On the left of a laser cutter's welded bed, one guide rail and one gear rack need a straight common seat. Datum: x outward from the rail's centre line, y from the bed's front end, z from the bed's top.

- Bed top: flat from x = -25 to 139, unmachined and distorted by welding.
- Rail: 28 wide, y = 170 to 3810, M8 screws every 80.
- Rack: back at x = 42, y = 385 to 3885, M6 every 125 at x = 51, in four lengths with one 6 mm pin each.
- A guide bar from x = 14 to 42 is welded on between them, and its flanks are finished with the seats. It is 4.8 thick and countersunk for M8 at x = 28, every 420 from y = 110 to 3890, with a 9 mm hole 40 beyond each for a jack screw.
- Both seats at z = 25, in one plane.
- End stops at x = 97, pinned at y = 69.5 and 3935.5, two M8 each, 28 apart. Switches at x = 97, y = 252.5 and 3752.5, two M3 each, 11 apart across.
- Loads: 1.5 kN down, 2.1 kN rack thrust, 9 kN on a stop.
- 120 a year.

The bed top is neither flat nor machined, so the seat has to be made true by itself and then levelled. I take S235 flat bar of 152.4 x 22.2 mm, 3940 mm long, which lies within the flat of the bed top. With the guide bar welded on, both seats are ground to 21.8 mm. That leaves 3.2 mm under the pad for bedding.

Two rows of ten holes take M8 screws down into the bed. Next to each, 40 mm along, is an M8 thread for a jack screw, so the pad can be levelled before it is bedded. The outer row is countersunk to keep heads below the seat.

Rail threads are 14 mm deep and rack threads 15 mm, all blind, so bedding can't enter them from below. Reamed seats for the pins take rack thrust off the screws. On a stop, pin and screws share the load: 9 kN would put 318 MPa of shear on a 6 mm pin alone, too much for an unhardened one. Two M8 screws of class 8.8, tightened to 17 kN each, grip with about 5 kN at a friction of 0.15, which leaves the pin 4 kN, or 140 MPa.

The part in FreeCAD (millimetres):

```python
"""Rail pad left. Seat of a Y rail, its rack and its stops. No mill here takes the welded bed, so the pad is ground on its own,
levelled on jack screws over the tube's distortion and bedded in epoxy.
Origin under the pad's middle, which is x = 53, y = 2000, z = 3.2 in the brief's datum; outward is -x here.
The constants count x from the bed's middle and y from 170 behind its front end."""

import FreeCAD as App
import Part
from FreeCAD import Vector

SIDES = (-1, 1)
PITCH = {3: 0.5, 4: 0.7, 5: 0.8, 6: 1, 8: 1.25, 10: 1.5, 12: 1.75, 16: 1.5, 24: 3, 25: 1.5}
CLEAR = {3: 3.4, 4: 4.5, 5: 5.5, 6: 6.6, 8: 9, 10: 11}
COUNTERSINK = {8: 18}
DOWEL_D = 6
DOWEL_L = 24
PRESS_FIT = -0.03
Y_RANGE = (-425, 2625)
OVERRUN = 0.5  # from the end of a range to its buffer
RAIL = {30: (28, 26, 20.5, 8, 80, 12), 25: (23, 22, 16.6, 6, 60, 9), 15: (15, 15, 11, 4, 60, 5.3)}
RAIL_L = {30: 3640, 25: 1900, 15: 360}
RACK_HOLES = 125
RACK_HOLE_Y = 9
FRAME_X = 970
PAD_X = 966
PAD_Y = (-140, 3800)
PAD_W = 152.4
PAD_BAR = 22.225
PAD_T = 21.8
PAD_SCREWS_X = (FRAME_X - 29, FRAME_X + 29)
PAD_SCREW_PITCH = 420
JACK_AHEAD = 40
Y_RAIL_X, Y_RAIL_MID, Y_RACK_X, Y_RACK_START, Y_RACKS = 913, 1820, 955, 215, (1000, 1000, 1000, 500)
Y_STOP_X, DATUM_X = 1010, (Y_RAIL_X + RAIL[30][0] / 2, Y_RACK_X)
BUFFER_L = 100
BUFFER_STROKE = 25
BUFFER_CAP = (14, 10)
BUFFER_SEAT = 40
STOP_DOWEL = 80
STOP_SCREWS = 28
STOP_AT = BUFFER_CAP[1] + BUFFER_STROKE + BUFFER_L - BUFFER_SEAT  # from a buffer's tip to its block
STRIKER_L = 50
SWITCH_SCREWS = 11
SWITCH_EYE = 14
Y_TRIP = 22
Y_STRIKERS = (525, 940)


def mid(span):
    return (span[0] + span[1]) / 2


def length(span):
    return span[1] - span[0]


def row(span, pitch, end=10):
    """Places at one pitch, centred on a length."""
    count = int((span - 2 * end) // pitch) + 1
    return [(k - (count - 1) / 2) * pitch for k in range(count)]


def rail_holes(size):
    return row(RAIL_L[size], RAIL[size][4])


def rack_dowels(lengths):
    """Places along a row of racks. A shoulder aligns each rack, so one pin in its middle takes the thrust."""
    return [sum(lengths[:k]) + reach / 2 for k, reach in enumerate(lengths)]


def block(xs, ys, zs):
    return Part.makeBox(length(xs), length(ys), length(zs), Vector(xs[0], ys[0], zs[0]))


def about(width, middle=0):
    return (middle - width / 2, middle + width / 2)


def holes(part, points, d, depth):
    """Holes down into a face; a through thread is such a hole at its major diameter."""
    return part.cut([Part.makeCylinder(d / 2, depth, Vector(x, y, z - depth)) for x, y, z in points])


def tapped(part, points, d, depth):
    """Blind threads; the tap drill runs three pitches deeper."""
    part = holes(part, points, d, depth)
    return holes(part, points, round(d - PITCH[d], 1), depth + 3 * PITCH[d])


def countersunk(part, points, d, depth):
    part = holes(part, points, CLEAR[d], depth)
    sink = (COUNTERSINK[d] - CLEAR[d]) / 2
    return part.cut([Part.makeCone(CLEAR[d] / 2, COUNTERSINK[d] / 2, sink, Vector(x, y, z - sink)) for x, y, z in points])


def dowel_seats(part, points):
    """Blind reamed holes that dowels are pressed into."""
    return holes(part, points, DOWEL_D + PRESS_FIT, DOWEL_L / 2 + 2)


def handed(part, side):
    """The right-hand piece as built, or its mirror image for the left."""
    return part if side > 0 else part.mirror(Vector(0, 0, 0), Vector(1, 0, 0))


def stop_faces(strikers, travel):
    """Where the two buffers of an axis begin, each with the way that leads on to its block."""
    return [(strikers[k] + travel[k] + s * (STRIKER_L / 2 + OVERRUN), s) for k, s in enumerate(SIDES)]


Y_STOPS = stop_faces(Y_STRIKERS, Y_RANGE)


def pad_screws(xs, z, y=mid(PAD_Y)):
    """Rows of screws along a rail pad whose middle lies at y."""
    return [(x, y + v, z) for x in xs for v in row(length(PAD_Y), PAD_SCREW_PITCH)]


side = -1

rack_mid, rack_x = Y_RACK_START + sum(Y_RACKS) / 2, Y_RACK_X + RACK_HOLE_Y
stops = [y + s * (STOP_AT + STOP_DOWEL) for y, s in Y_STOPS]
pad = block(about(PAD_W, PAD_X), PAD_Y, (0, PAD_T))
pad = pad.fuse(block(DATUM_X, PAD_Y, (0, PAD_BAR))).removeSplitter()
pad = holes(pad, pad_screws(PAD_SCREWS_X[:1], PAD_BAR), CLEAR[8], PAD_BAR)
pad = countersunk(pad, pad_screws(PAD_SCREWS_X[1:], PAD_T), 8, PAD_T)
pad = holes(pad, pad_screws(PAD_SCREWS_X, PAD_BAR, mid(PAD_Y) + JACK_AHEAD), 8, PAD_BAR)
pad = tapped(pad, [(Y_RAIL_X, Y_RAIL_MID + y, PAD_T) for y in rail_holes(30)], 8, 14)
pad = tapped(pad, [(rack_x, rack_mid + y, PAD_T) for y in row(sum(Y_RACKS), RACK_HOLES)], 6, 15)
pad = tapped(pad, [(Y_STOP_X, v, PAD_T) for y in stops for v in about(STOP_SCREWS, y)], 8, 15)
pad = tapped(pad, [(x, y + s * (SWITCH_EYE - Y_TRIP), PAD_T) for y, s in Y_STOPS for x in about(SWITCH_SCREWS, Y_STOP_X)], 3, 8)
pad = dowel_seats(pad, [(rack_x, Y_RACK_START + y, PAD_T) for y in rack_dowels(Y_RACKS)] + [(Y_STOP_X, y, PAD_T) for y in stops])

result = handed(pad, side).translated(Vector(-side * PAD_X, -mid(PAD_Y), 0))
Part.show(result)
```
